- Keeps dust out of a service socket on the end of a motor housing. It is opened now and then by a bare finger and must not get lost.
- Datum: the socket's axis, and the housing's flat outer face.
- Housing: a 13.8 mm round opening on the axis.
- Socket: its mouth lies 1.3 behind the face. A ring-shaped groove for the plug's shell, 7.6 inside and 9.4 outside diameter, goes 7 deep.
- Above: a 2.5 mm hole, 10.5 from the axis, through a wall 3.2 thick and open behind.
- Below: a finger notch starts 10.3 under the axis and spans at least 4 to each side. It is 4 deep and open at the housing's lower edge.
- Nothing should stand out from the face by more than 1 mm.
- Indoors, no pressure or jets.
- Quantity: 4,000 a year.

Lid, seal, hinge and anchor can be one soft piece, so it is moulded in TPE. The barb is flexible enough to be pulled out of the mould without a slide.

The lid is 14.2 mm square and only 0.7 mm thick. It covers the opening and stays nearly flush.

A ring under it plugs into the socket's groove. It is 9.7 mm outside against the groove's 9.4, so it is squeezed by 0.15 mm all round and holds by friction. It is 4.2 mm long: 1.3 reaches the socket's mouth and 2.9 grips.

A strap 4.4 mm wide leads up to a 2.4 mm stud. Behind the 3.2 mm wall the stud widens to 3.2 mm, then tapers to 1.6 at its tip, so it pushes in easily and stays.

Below, a 6 mm tab ends 13.8 mm from the axis. It hangs 3.5 mm over the notch, where a fingertip gets behind it.

The part in CadQuery (millimetres):

```python
"""Socket flap. The lid stands on z = 0 with its strap toward +x and its tab toward -x; ring and stud point down."""

import cadquery as cq

REAR_CAP_END = 2
PLATE_T = 1.2
FLAP_W = 14.2
FLAP_T = 0.7
PENDANT_Z = 1.5
PENDANT_RING = (7.6, 9.4)
FLAP_RING, FLAP_GRIP = 3, 0.3  # the ring's length beyond PLATE_T, and how much its outside diameter exceeds the groove's
STRAP_W, STUD_Z, STUD_D, STUD_BARB = 4.4, 12, 2.4, 0.4  # its strap hangs on a barbed stud, snapped through the housing's wall
TAB_W, TAB_Z = 6, -12.3  # its tab hangs over a notch for a fingertip

stud, wall, ring_d = STUD_Z - PENDANT_Z, PLATE_T + REAR_CAP_END, PENDANT_RING[1] + FLAP_GRIP

ring = (
    cq.Workplane("XY")
    .circle(ring_d / 2)
    .extrude(-(PLATE_T + FLAP_RING))
    .faces("<Z")
    .chamfer(0.3)
    .faces("<Z")
    .workplane()
    .hole(ring_d - 2 * FLAP_T)
)

strap = cq.Workplane("XY").center(stud / 2, 0).slot2D(stud + STRAP_W, STRAP_W).extrude(FLAP_T)
tab = (
    cq.Workplane("XY")
    .center((TAB_Z - PENDANT_Z) / 2, 0)
    .rect(PENDANT_Z - TAB_Z, TAB_W)
    .extrude(FLAP_T)
    .edges("|Z")
    .fillet(2)
)
lid = (
    cq.Workplane("XY")
    .rect(FLAP_W, FLAP_W)
    .extrude(FLAP_T)
    .edges("|Z")
    .fillet(2)
    .union(strap)
    .union(tab)
    .edges("|Z")
    .filter(lambda e: abs(abs(e.Center().x) - FLAP_W / 2) < 0.01 and abs(e.Center().y) < TAB_W / 2 + 0.01)
    .fillet(0.8)
)

barbed_stud = (
    cq.Workplane("XZ")
    .polyline(
        [
            (0, 0),
            (STUD_D / 2, 0),
            (STUD_D / 2, -wall),
            (STUD_D / 2 + STUD_BARB, -wall),
            (STUD_D / 2 - STUD_BARB, -wall - STUD_D),
            (0, -wall - STUD_D),
        ]
    )
    .close()
    .revolve(360, (0, 0), (0, 1))
    .translate((stud, 0, 0))
)

result = lid.union(ring).union(barbed_stud)
```
